The top piece of a robot gripper, 200 a year. Everything else in the gripper hangs from it: about 4 kg with the load, and 4 N m.

Measure depth z down from the force sensor's face, x and y from the tool axis, in mm. A hub on the sensor, 65.95 across and 8.5 high with a 42 bore, locates your part. It has radial M3 threads at z = 5, at 45 degrees to x and every 90 from there.

Below, a plate with its top at z = 50 hangs on four posts 30 long, with M3 studs 6 long, at (-24, 21), (16, 21), (24, -21) and (-16, -21). A servo stands on that plate: x from -35 to 11.5, y ±14.25, its case up to z = 16, and a 20 mm horn on the axis up to z = 13. A camera bracket, 30 wide, bears on a plane at x = -35, with M3 screws at y = ±8, z = 12. A cable with its plug runs down the middle.

Most of the part is round, so it is turned from aluminium 6061-T6; recess, flat and holes follow on the mill, and it is anodised.

The posts set its height: 50 - 30 = 20 mm. The outside is 74, which leaves 4 mm of wall round the 66 socket. That is enough to countersink the four radial M3 screws. The socket is 8.5 deep, like the hub.

A 42 bore runs right through, for the cable and the servo's horn. The servo's case reaches 4 mm into the base and beyond the bore on one side, so a recess 30 wide and 4.5 deep gives it 0.5 above and 0.75 a side.

Under the socket 11.5 mm of solid remain, and the post threads are 7 deep in that. The flat for the camera bracket is milled at x = -35, with M3 threads 6 deep that end well short of the bore. It thins the socket's wall to 35 - 33 = 2 mm there; the threads lie below the socket, in the solid.

The part in build123d (millimetres):

```python
"""Gripper base. Here z points up and the sensor's face is at z = -146, so a depth d below that face is z = -146 - d."""

import math
from dataclasses import dataclass, replace
from build123d import *

X = Vector(1, 0, 0)
Z = Vector(0, 0, 1)
HERE = Location()
CUT = Mode.SUBTRACT


def facing(point, normal, x_dir=None):
    """A frame at point whose z is normal."""
    return Plane(origin=point, x_dir=x_dir, z_dir=normal).location


def radial(d, count, z, start=0):
    return [Rot(0, 0, start + 360 * k / count) * facing((d / 2, 0, z), X) for k in range(count)]


def grid(xs, ys, zs, normal=Z):
    return [facing((x, y, z), normal) for x in xs for y in ys for z in zs]


def both(size, middle=0):
    return middle - size, middle + size


PITCH = {2: 0.4, 2.5: 0.45, 3: 0.5, 4: 0.7, 5: 0.8, 6: 1.0, 8: 1.25}
TAP_DRILL = {2: 1.6, 2.5: 2.05, 3: 2.5, 4: 3.3, 5: 4.2, 6: 5.0, 8: 6.8}
CLEARANCE = {2: 2.4, 2.5: 2.9, 2.9: 3.4, 3: 3.4, 4: 4.5, 5: 5.5, 6: 6.6, 8: 9}
COUNTERBORE = {2: 4.4, 2.5: 5.2, 2.9: 7, 3: 6.2, 4: 7.8, 5: 9.5, 6: 11, 8: 14.5}
CAP, SUNK, BUTTON, TAPPING = "ISO4762", "ISO10642", "ISO7380", "TAPPING"
LEAD_IN = 0.4


@dataclass(frozen=True)
class Screws:
    """One screwed joint, with thread lock in metal. Its seats lie on the tapped face, z toward the heads; grip is the length clamped."""
    m: float
    length: float
    grip: float
    seats: list
    head: str = CAP
    reach: float = 2  # how deep the head lies

    def at(self, *frames):
        return replace(self, seats=[frame * seat for frame in frames for seat in self.seats])

    @property
    def standard(self):
        return f"{self.head} {'' if self.head == TAPPING else 'M'}{self.m:g}x{self.length:g}"

    @property
    def name(self):
        kind = {CAP: "Cap", SUNK: "Countersunk", BUTTON: "Button", TAPPING: "Tapping"}[self.head]
        return f"{kind} screw {self.standard.split()[1]}"


POST_STUD = 6
SENSOR_END = -146
PALM_D, PALM_END = 74, -166
PALM_HUB, PALM_BORE = (66, 8.5), 42  # across and high. The hub stays on the sensor; four radial screws free the whole gripper
GRIPPER_SCREWS = Screws(3, 10, (PALM_D - PALM_HUB[0]) / 2, radial(PALM_HUB[0], 4, SENSOR_END - 5, 45), SUNK)
PALM_POSTS = [turn * at for turn in (HERE, Rot(0, 0, 180)) for at in grid((-24, 16), [21], [PALM_END], -Z)]
BRACKET_SCREWS = Screws(3, 12, 7, grid([-35], both(8), [-158], -X), reach=70)


def rod(d, z0, z1, *at, mode=Mode.ADD):
    with Locations(*[frame * Pos(0, 0, (z0 + z1) / 2) for frame in at or [HERE]]):
        Cylinder(d / 2, abs(z1 - z0), mode=mode)


def bore(d, z0, z1, *at):
    rod(d, z0, z1, *at, mode=CUT)


def block(xs, ys, zs, mode=Mode.ADD):
    with Locations(tuple(sum(span) / 2 for span in (xs, ys, zs))):
        Box(*(abs(b - a) for a, b in (xs, ys, zs)), mode=mode)


def outline(points, radius=0):
    face = Face(Wire.make_polygon(points))
    return face.fillet_2d(radius, face.vertices()) if radius else face


def turned(*corners, at=HERE, mode=Mode.ADD):
    """Revolves a profile of (diameter, z) corners; a third number chamfers that corner."""
    spots, points = [Vector(c[0] / 2, 0, c[1]) for c in corners], []
    for k, (corner, p) in enumerate(zip(corners, spots)):
        neighbours = spots[k - 1], spots[(k + 1) % len(spots)]
        points += [p + (q - p).normalized() * corner[2] for q in neighbours] if len(corner) > 2 else [p]
    revolve(at * outline(points), Axis(at.position, Plane(at).z_dir), mode=mode)


def seat(d, depth, at=HERE):
    """A fitting bore with its lead-in, sunk from z = 0."""
    turned((0, 0), (d + 2 * LEAD_IN, 0), (d, -LEAD_IN), (d, -depth), (0, -depth), at=at, mode=CUT)


def clearance(screws, sunk=0):
    """The holes in the clamped piece; sunk is the depth of a counterbore."""
    d = CLEARANCE[screws.m]
    bore(d, -0.3, screws.grip, *screws.seats)
    if screws.head == SUNK:
        head = 2.24 * screws.m + 1
        with Locations(*[s * Pos(0, 0, screws.grip + 0.5 - (head - d) / 4) for s in screws.seats]):
            Cone(d / 2, head / 2, (head - d) / 2, mode=CUT)
    elif sunk:
        bore(COUNTERBORE[screws.m], screws.grip, screws.grip + sunk, *screws.seats)


def thread_depth(screws):
    return math.ceil(screws.length - screws.grip + 1.5 * PITCH[screws.m])


def tapped(screws, through=0):
    """Threads at their major diameter: through a wall of that thickness, or blind with the core drilled on."""
    depth = through or thread_depth(screws)
    bore(screws.m, -depth, 0.1, *screws.seats)
    if not through:
        bore(TAP_DRILL[screws.m], -depth - 2 * PITCH[screws.m], -depth, *screws.seats)


with BuildPart() as base:
    turned((0, SENSOR_END), (PALM_D, SENSOR_END, 1), (PALM_D, PALM_END), (0, PALM_END))
    block((-40, -35), both(20), (PALM_END, SENSOR_END), CUT)  # seat of the camera bracket
    block((-40, 0), both(15), (PALM_END, PALM_END + 4.5), CUT)
    bore(PALM_BORE, PALM_END, SENSOR_END)
    seat(*PALM_HUB, Pos(0, 0, SENSOR_END))
    clearance(GRIPPER_SCREWS)
    tapped(Screws(3, POST_STUD, 0, PALM_POSTS))
    tapped(BRACKET_SCREWS)

result = base.part
```
